The brush deck of a floor scrubber is too light to press its two brushes down. Add at least 105 N under it. 300 a year, in splashed detergent.

Datum: midway between the brush axes, on the deck's flat underside; x sideways, y rearward. Brushes turn at x ±128, and their backs lie 27 below. Their hubs, 100 across, stand up through that space. The deck (4 thick) has 6.6 holes at (±50, 35) and (±100, −63). Screw heads 10.5 across hang at (±34, −63) and (±34, −27), and must stay reachable. Nozzle nuts, 15 across, hang at (±74, −30).

The castor sweeps a radius of 67.5 about (0, 149). The deck lifts 35 and moves 3 rearward. Keep within y −147 and 107, and x ±264, but within x ±184 ahead of y −51.

The space is flat and only 27 mm deep, so the weight is one 20 mm plate, which leaves 7 mm over the brushes. Mild steel is the cheapest mass. It is laser cut; the holes for its four M6 threads are too small to laser in 20 mm plate, so they are drilled and tapped. The cut edges are ground free of oxide and rounded, and the threads plugged, before it is powder coated against detergent.

The body is 356 wide and 232 long. Behind the narrow zone, wings reach x ±254 to gain area. After all openings about 758 cm² remain: 758 × 2 × 7.85 g = 11.9 kg, or 117 N.

Two 112 mm openings clear the hubs by 6 mm all round. A bite of 75.5 radius at the rear clears the castor by 8 mm, or 5 with the deck up. Holes of 13 mm take the hanging screw heads and let a key in, and 24 mm openings clear the nozzle nuts. Four M6 threads in the plate take screws from above, so no nuts hang toward the brushes.

The part in CadQuery (millimetres):

```python
"""Deck weight. Lies close over the brushes, where it presses them down and keeps their splash down. Drawn where it stands in the machine: z = 0 is the floor, and the brief's datum is at (0, -335, 72), with x and y the same way."""

import cadquery as cq

SIDES = (1, -1)  # left, right


def both_sides(half):
    return [*half, *[(-x, y) for x, y in half[::-1]]]


PLATE = 4  # stainless sheet of chassis, deck and brackets
CASTOR_D = 75
CASTOR_TRAIL = 30
CASTOR_Y = -186
BRUSH_X = 128
BRUSH_Y = -335
BRUSHES = [(side * BRUSH_X, BRUSH_Y) for side in SIDES]
SCRUB_Z = 72
HUB_FLANGE = (100, 9)
NOZZLES = [(side * 74, BRUSH_Y - 30) for side in SIDES]
DECK_FOOT = ((20, -18), (20, 18))  # a bracket's bolts
DECK_EYE_Y = BRUSH_Y - 45
WEIGHT_T, WEIGHT_Y, WEIGHT_X, WEIGHT_WING = 20, (-468, -236), (178, 254), (-378, -270)  # the deck's weight plate: its ends, and its half widths without and with the wings
WEIGHT_SCREWS = both_sides(((50, -300), (100, -398)))
YOKE_D = 24
YOKE_CHEEK = YOKE_D / 2 + 0.2 + PLATE / 2
BRACKET_SCREWS = both_sides([(YOKE_CHEEK + x, DECK_EYE_Y + y) for x, y in DECK_FOOT])

(body, wing), (front, rear) = WEIGHT_X, WEIGHT_Y
outline = both_sides([(body, front), (body, WEIGHT_WING[0]), *[(wing, y) for y in WEIGHT_WING], (body, WEIGHT_WING[1]), (body, rear)])

weight = (
    cq.Workplane("XY", origin=(0, 0, SCRUB_Z))
    .polyline(outline)
    .close()
    .extrude(-WEIGHT_T)
    .pushPoints([(0, CASTOR_Y)])
    .circle(CASTOR_TRAIL + CASTOR_D / 2 + 8)
    .cutBlind(-WEIGHT_T)
    .edges("|Z")
    .fillet(10)
)
for places, r in (
    (BRUSHES, HUB_FLANGE[0] / 2 + 6),
    (NOZZLES, 12),
    (BRACKET_SCREWS, 13 / 2),
    (WEIGHT_SCREWS, 6 / 2),
):
    weight = weight.pushPoints(places).circle(r).cutBlind(-WEIGHT_T)

result = weight
```
